One of the side plates that hold the pivot of a swinging latch.

- Datum: pivot axis; x outward, z up.
- The pivot is a 25 mm pin. It pulls straight down with 10.5 kN on each plate, once per clamping, 110,000 times.
- A back plate's face stands at x -85, from z -60 to 185; the cheek is welded to it.
- A deck, 20 mm thick with its top at z 185, ends at x -6 and is welded between the cheeks.
- Latch arms swing 90° beside the inner face, with 0.25 mm of play at their bushes' flanges.
- An air fitting of 16 mm needs room at x 40, z 188.
- Work passes below z -125.
- Number needed: 30 a year.

A load of 10.5 kN, 85 mm from the back plate, gives 0.9 kN m. The root is 205 mm high and 20 mm thick, so bending there is only about 6 MPa, which suits a joint loaded 110,000 times. In the bore the pin presses with 10,500 / (25 x 20) = 21 MPa.

I laser-cut the plate from 20 mm S355. About 33 mm of metal remains under the bore, where the pin pulls, and the nose is rounded around it. Above the pivot the front edge leans back to x -6 at the top. There it meets the deck's edge and leaves room for the air fitting.

The plate is tumbled and welded first. Only then is the 25 mm bore reamed through both cheeks in line, as welding would pull finished bores out of line and bind the pin.

The model, in OpenSCAD:

```openscad
// Latch cheek.

$fn = 96;

BEAM_X = [-490, 1995];
END_T = 20;
BRIDGE_T = 20;
BRIDGE_X = BEAM_X[1] + END_T;
LATCH_X = 2140;
LATCH_PIN = 25;
CHEEK_R = 45;
BRACKET_T = 20;
BRACKET_Z = [-60, 185];
BRACKET_X = BRIDGE_X + BRIDGE_T + BRACKET_T - LATCH_X;
UPRIGHT_X = [-42, -6];

ARC_STEPS = 16;
eps = 0.01;

function unit(v) = v / norm(v);
function point(c) = [c[0], c[1]];

// Points of the arc that rounds the convex corner p between its neighbours.
function rounded(before, p, after, r) =
    let (
        a = unit(before - p),
        b = unit(after - p),
        half = acos(a * b) / 2,
        centre = p + unit(a + b) * r / sin(half),
        start = p + a * r / tan(half) - centre,
        from = atan2(start[1], start[0]),
        sweep = 180 - 2 * half
    )
    [for (i = [0 : ARC_STEPS])
        let (t = from + sweep * i / ARC_STEPS)
        centre + r * [cos(t), sin(t)]];

// A convex, counterclockwise profile through corners [u, v] or [u, v, radius].
module outline(corners) {
    n = len(corners);
    polygon([
        for (k = [0 : n - 1])
            let (c = corners[k], p = point(c))
            each len(c) == 2
                ? [p]
                : rounded(point(corners[(k + n - 1) % n]), p,
                          point(corners[(k + 1) % n]), c[2])
    ]);
}

// Reamed hole along +y from y = 0, with a lead-in of 0.5.
module seat(d, depth) {
    rotate([-90, 0, 0]) {
        translate([0, 0, -eps])
            cylinder(h = depth + 2 * eps, d = d);
        translate([0, 0, -eps])
            cylinder(h = 0.5 + eps, r1 = d / 2 + 0.5 + eps, r2 = d / 2);
    }
}

module cheek() {
    difference() {
        translate([0, BRACKET_T, 0])
            rotate([90, 0, 0])
                linear_extrude(height = BRACKET_T)
                    outline([
                        [BRACKET_X, -20],
                        [-10, -CHEEK_R - 5, 40],
                        [CHEEK_R, -CHEEK_R + 15, 40],
                        [CHEEK_R - 20, 80, 60],
                        [UPRIGHT_X[1], BRACKET_Z[1]],
                        [BRACKET_X, BRACKET_Z[1]]
                    ]);
        seat(LATCH_PIN, BRACKET_T);
    }
}

cheek();
```
